Central block of a press brake punch holder: it passes bending force from punch to ram through two levelling wedges. In mm, x runs forward from the bend line, y up from the punch seat, z from mid-length.
- Load 150 kN upward; row length 150; oil, scale.
- 13×30 punch tangs bear at x=±7.
- Wedges: 5° slope falling forward through y=103.5; 8×20 pins, 6 proud, at -12 and 2 along it, z=±37.5.
- Row y=39: M10 pivots shoulder at x=12, z=±50; M10 clamp screws z=±25, with Ø16 springs from x=-11; sliding stud Ø12.94, z=0, its Ø14.6 head stopping at x=8.
- 13 mm mounting plate at x=20: M10×40 screws from behind at (y, z)=(77, ±58); Ø4 pins at (65, ±66.5).
- Rear clamp heel at x=-20.
- Spring cartridge Ø25.2, y=71, from x=-17 to 20, thrusting 5.3 kN rearward; M27×1.5 retaining ring.
- 1,500 yearly.

The 150 kN should run straight up, so the block is a column with a tongue on the bend line. The tangs fix the tongue at 14 mm. After 1 mm chamfers its seat is 12 x 148 mm: 150,000 / 1,776 = 85 MPa. 42CrMo4 bar of this thickness yields at 650 MPa. It is milled, the tongue hardened against wear, and the seats ground.

The steps beside the tongue lie at 30.5 mm, 0.5 mm above the tangs, so the punch shoulder takes the force. Undercuts 0.5 mm deep at the tongue's root give the grinding wheel room.

The cartridge bore leaves a 3 mm floor. Taken as a clamped disc under even pressure, it sees 0.75 x 5,300 / (π x 3²) = 141 MPa.

Counterbores 12 mm deep leave 28 mm under the mounting screws' heads, so 12 mm of thread reaches into the plate. Seats 16.5 mm across and 1 mm deep hold the rear springs above the tang.

CAD program (FreeCAD, mm):

```python
"""Body."""

import FreeCAD as App
import Part
from FreeCAD import Vector
from math import radians, sqrt, tan

LENGTH = 150
BODY_EDGE = 1
ROOT_R = 0.5  # at the roots of the body's steps and in the undercuts
CORE = {2.5: 2.05, 3: 2.5, 5: 4.2, 10: 8.5, 16: 14, 18: 14, 27: 25.5}  # tap drills
BOLT, BOLT_CLEAR, BOLT_CBORE = 10, 11, 18
TONGUE_X, TONGUE_Y = 7, 30.5  # half width and top of each step
WEB_X, WEB_Y = 12, 51.5
BLOCK_X, BLOCK_Y = 20, 103.5
SLOPE = 5
UNDERCUT_W, UNDERCUT_DEPTH = 3, 0.5
ROW_Y, ROW_PITCH = 39, 25
REAR_ZS = (-ROW_PITCH, ROW_PITCH)
PIVOT_ZS = (-2 * ROW_PITCH, 2 * ROW_PITCH)
AXIS_Y = 71  # cartridge
GUIDE_D, GUIDE_CBORE, GUIDE_DEPTH = 13, 15, 4  # reamed for the rear stud; the counterbore stops its head
REAR_SEAT, REAR_SEAT_D = 1, 16.5  # in web and rear plate; they keep the rear springs above the tang
MOUNT_SCREWS = [(77, -58), (77, 58)]
MOUNT_CBORE_DEPTH = 12
DOWELS = [(65, -66.5), (65, 66.5)]
PIN_D = 4
PIN_IN = 8
KEY_D, KEY_L, KEY_OUT, KEY_XS = 8, 20, 6, (-12, 2)  # two pins keep a wedge square and end its travel
KEY_DEPTH = KEY_L - KEY_OUT  # reamed H7; the m6 pins stand on the floor, and the wedge shuts them in
DIAL_ZS = (-LENGTH / 4, LENGTH / 4)
MOUTH, MOUTH_DEPTH, BORE_DEPTH = 27, 7, 37
SLOPE_PLANE = App.Placement(
    Vector(0, BLOCK_Y, 0),
    App.Rotation(Vector(0, 0, 1), -SLOPE) * App.Rotation(Vector(1, 0, 0), -90),
)
KEY_PLACES = [
    App.Placement(Vector(0, 0, z), App.Rotation()) * SLOPE_PLANE * App.Placement(Vector(x, 0, 0), App.Rotation())
    for z in DIAL_ZS
    for x in KEY_XS
]


def front(x, y, z=0):
    """A place whose z axis points to the front."""
    return App.Placement(Vector(x, y, z), App.Rotation(Vector(0, 1, 0), 90))


def rear(x, y, z=0):
    """A place whose z axis points to the rear."""
    return App.Placement(Vector(x, y, z), App.Rotation(Vector(0, 1, 0), -90))


def slope_y(x):
    return BLOCK_Y - x * tan(radians(SLOPE))


STEPS = [(TONGUE_X, 0), (TONGUE_X, TONGUE_Y), (WEB_X, TONGUE_Y), (WEB_X, WEB_Y), (BLOCK_X, WEB_Y)]
BODY_SECTION = STEPS + [(x, slope_y(x)) for x in (BLOCK_X, -BLOCK_X)] + [(-x, y) for x, y in reversed(STEPS)]
END = LENGTH / 2


def body_section():
    points = [Vector(x, y, -END) for x, y in BODY_SECTION]
    roots = STEPS[1::2]
    corners = []
    ends = []
    for i, point in enumerate(points):
        root = (abs(point.x), point.y) in roots
        size = ROOT_R if root else BODY_EDGE
        back = (points[i - 1] - point).normalize() * size
        ahead = (points[(i + 1) % len(points)] - point).normalize() * size
        start, end = point + back, point + ahead
        if root:
            middle = point + (back + ahead) * (1 - sqrt(0.5))
            corners.append(Part.Arc(start, middle, end).toShape())
        else:
            corners.append(Part.LineSegment(start, end).toShape())
        ends.append((start, end))
    edges = []
    for i, corner in enumerate(corners):
        following = ends[(i + 1) % len(ends)]
        edges += [corner, Part.LineSegment(ends[i][1], following[0]).toShape()]
    return Part.Face(Part.Wire(edges))


def hole(place, diameter, depth=LENGTH):
    """A drill that goes down from a place; the default depth goes through."""
    drill = Part.makeCylinder(diameter / 2, depth, Vector(0, 0, 0), Vector(0, 0, -1))
    drill.Placement = place
    return drill


body = body_section().extrude(Vector(0, 0, LENGTH))
body = body.makeChamfer(BODY_EDGE, [e for e in body.Edges if abs(abs(e.CenterOfMass.z) - END) < 1e-4])

# grinding undercuts at the root of the tongue
undercut = Part.makeBox(
    UNDERCUT_W, UNDERCUT_W, LENGTH, Vector(TONGUE_X - UNDERCUT_DEPTH, TONGUE_Y - UNDERCUT_W, -END)
)
undercut = undercut.makeFillet(ROOT_R, [e for e in undercut.Edges if abs(e.CenterOfMass.z) < 1e-4])
cuts = [undercut, undercut.mirror(Vector(0, 0, 0), Vector(1, 0, 0))]

cuts.append(hole(front(BLOCK_X, AXIS_Y), CORE[MOUTH], BORE_DEPTH))
cuts.append(hole(front(BLOCK_X, AXIS_Y), MOUTH, MOUTH_DEPTH))
for z in PIVOT_ZS:
    cuts.append(hole(front(WEB_X, ROW_Y, z), BOLT))
for z in REAR_ZS:
    cuts.append(hole(rear(-WEB_X, ROW_Y, z), BOLT_CLEAR))
    cuts.append(hole(rear(-WEB_X, ROW_Y, z), REAR_SEAT_D, REAR_SEAT))
cuts.append(hole(front(WEB_X, ROW_Y), GUIDE_D))
cuts.append(hole(front(WEB_X, ROW_Y), GUIDE_CBORE, GUIDE_DEPTH))
for at in MOUNT_SCREWS:
    cuts.append(hole(rear(-BLOCK_X, *at), BOLT_CLEAR))
    cuts.append(hole(rear(-BLOCK_X, *at), BOLT_CBORE, MOUNT_CBORE_DEPTH))
for at in DOWELS:
    cuts.append(hole(front(BLOCK_X, *at), PIN_D, PIN_IN))
for place in KEY_PLACES:
    cuts.append(hole(place, KEY_D, KEY_DEPTH))

for tool in cuts:
    body = body.cut(tool)

result = body.removeSplitter()
Part.show(result)
```
